A compass and satellite receiver, shaped like a flat puck, rides on top of a mast on a survey drone. This piece joins the two. 120 a year, without tooling.

Heights from the mast's top end, on its axis:
- Mast: carbon tube, 6 mm outside, 4 mm inside.
- Puck: 69 mm diameter, 10 mm thick, 36 g, with a flat underside at 19 mm.
- Its 3.5 mm lead leaves the underside 19 mm from the axis and runs down outside.
- A sideways push of 10 N may act on the puck's rim.
- Nothing magnetic near the compass. Sun and rain.

Nylon doesn't disturb a compass, and at 120 a year without tooling it is printed in powder: PA12.

The seat is a hollow cone. Its lower end slips 11 mm over the mast, with a 6.2 mm bore for glue and a 2.4 mm wall. A step inside rests on the mast's end and sets the height. At the foot, the push gives 10 N × 35 mm = 0.35 N m, about 3 MPa.

Upward the cone widens to a 32 mm rim, which gives the puck a broad flat ring to be glued to. The rim stops 1.25 mm short of the lead, so the lead drops straight past it. The middle is hollow, since material on the axis would add mass at the top of the mast and little strength.

The part in CadQuery (millimetres):

```python
"""Puck seat. A hollow cone; its origin is the mast's top."""

import cadquery as cq

MAST_D = 6
MAST_LEN = 148
MAST_Z = 7
PUCK_Z = 174
PUCK_SEAT_Z = 144
PUCK_SEAT_D = 32

foot, top, bore = PUCK_SEAT_Z - MAST_Z - MAST_LEN, PUCK_Z - MAST_Z - MAST_LEN, MAST_D / 2 + 0.1

profile = (
    cq.Sketch()
    .polygon([
        (bore + 0.4, foot), (5.5, foot), (10, top - 5), (PUCK_SEAT_D / 2, top - 2), (PUCK_SEAT_D / 2, top),
        (8, top), (5, 2), (2, 2), (2, 0), (bore, 0), (bore, foot + 0.4), (bore + 0.4, foot),
    ])
    .vertices(cq.selectors.NearestToPointSelector((10, top - 5, 0)))
    .fillet(4)
    .reset()
)

result = cq.Workplane("XZ").placeSketch(profile).revolve(360, (0, 0, 0), (0, 1, 0))
```
